- Closes the sloping underside of the tail of a flooded vehicle towed at up to 15 knots (30 kPa of dynamic pressure).
- y is measured forward from the tail edge, z up from the belly line, x from the middle.
- Behind it: a polyethylene wedge whose face runs from (y 12, z 86.1) to (62, 54.8), a slope of 32°. Three M5 threaded steel inserts lie flush in that face at x 0 and ±160, y 44.5, z 65.8.
- Above it: the upper tail panel, meeting it at z 89.5.
- In front: a steel cross bar with its face at y 108, z 12 to 28, and a floor whose underside is at z 2.
- Beside it: side plates 430 apart, held at that distance by steel.
- The tail must empty quickly when the vehicle is lifted out.
- Sea water and sun, temperature swings of 25 K. 12 a year.

This is a plain slab, so I saw it from 20 mm HDPE, the wedge's own material, and both move together with temperature. Its 20 mm brings the outer face down to z 2.7 at the front, almost level with the floor.

The slope faces aft, so the flow sucks the panel off the wedge, and the front edge overhangs the row of screws by 87 mm. At the full 30 kPa that is 0.03 × 87² / 2 = 114 N·mm per mm of width, or 1.7 MPa on a 20 mm section, so one row of screws is enough for the slab. The suction on 127 × 427.6 mm is 1630 N. It acts 61.5 mm from the wedge's rear edge, on which the panel levers, and the screws stand 38 mm from it: 1630 × 61.5 / 38 / 3 = 880 N a screw.

It is 427.6 long, which leaves 1.2 at each end; 25 K lengthens it by about 0.9 a side. Polyethylene keeps no preload, so each screw hole is 7.5, with a 16.5 counterbore 7 deep, for a flanged steel sleeve that stands on the insert. The screw then clamps steel on steel. A 10 mm flange holds the panel by only 34 mm², so 880 N presses with 26 MPa, about where HDPE yields. A flange 16 wide gives 157 mm² and 5.6 MPa. At 2 thick it leaves 5 mm of the counterbore, so the M5 screw's head ends flush with the face. The sleeve's designer is asked for this flange on the panel's three sleeves.

Two 26 mm drains sit low on the slope, 88 mm from the tail edge. The edges are cut square to the neighbours, with 0.3 to the cross bar.

The part in CadQuery (millimetres):

```python
"""Under panel."""

from math import cos, radians, sin, tan
import cadquery as cq

HALF_INSIDE = 215
STATIONS = [116 + 174 * k for k in range(5)]
TAIL_SLEEVE = (7.5, 16, 2, 13)  # body, flange, its thickness, length; the wide flange keeps the suction's pull from crushing the polyethylene
SIDE_GAP = 1.2
TAIL_Z, TAIL_EDGE, PANEL_T = 89.5, 19.5, 20
TAIL_ANGLE = 32
TAIL_SCREW_XS, UNDER_SCREW_S = (-160, 0, 160), 40
TAIL_DRAIN_D, TAIL_DRAIN_X, TAIL_DRAIN_S = 26, 45, 88
BAR = 16
SKIN_GAP = 0.3
HANDS = (1, -1)  # starboard, port


def polar(r, angle):
    return r * cos(radians(angle)), r * sin(radians(angle))


def tail_section(under, y=None, z=None):
    """The point at y, or at z, that lies so far under the panel's outer face."""
    c, n = polar(under, TAIL_ANGLE)
    y0, z0 = n, TAIL_Z - TAIL_EDGE + c
    slope = -tan(radians(TAIL_ANGLE))
    return (y0 + (z - z0) / slope, z) if y is None else (y, z0 + (y - y0) * slope)


UNDER_FRONT = STATIONS[0] - BAR / 2 - SKIN_GAP
PANEL_L = 2 * (HALF_INSIDE - SIDE_GAP)
UNDER_PANEL = [
    (0, TAIL_Z),
    (0, TAIL_Z - TAIL_EDGE),
    tail_section(0, y=UNDER_FRONT),
    tail_section(PANEL_T, y=UNDER_FRONT),
    tail_section(PANEL_T, z=TAIL_Z),
]

# The outer face, with local y running down along it from the tail edge
c, n = polar(1, TAIL_ANGLE)
outer_face = cq.Plane(origin=(0, 0, TAIL_Z - TAIL_EDGE), xDir=(-1, 0, 0), normal=(0, -n, -c))

sleeve_d, flange_d, _, sleeve_length = TAIL_SLEEVE

result = (
    cq.Workplane("YZ")
    .polyline(UNDER_PANEL)
    .close()
    .extrude(PANEL_L / 2, both=True)
    # sleeve holes
    .copyWorkplane(cq.Workplane(outer_face))
    .pushPoints([(x, UNDER_SCREW_S) for x in TAIL_SCREW_XS])
    .cboreHole(sleeve_d, flange_d + 0.5, PANEL_T - sleeve_length)
    # drains
    .copyWorkplane(cq.Workplane(outer_face))
    .pushPoints([(s * TAIL_DRAIN_X, TAIL_DRAIN_S) for s in HANDS])
    .hole(TAIL_DRAIN_D)
)
```
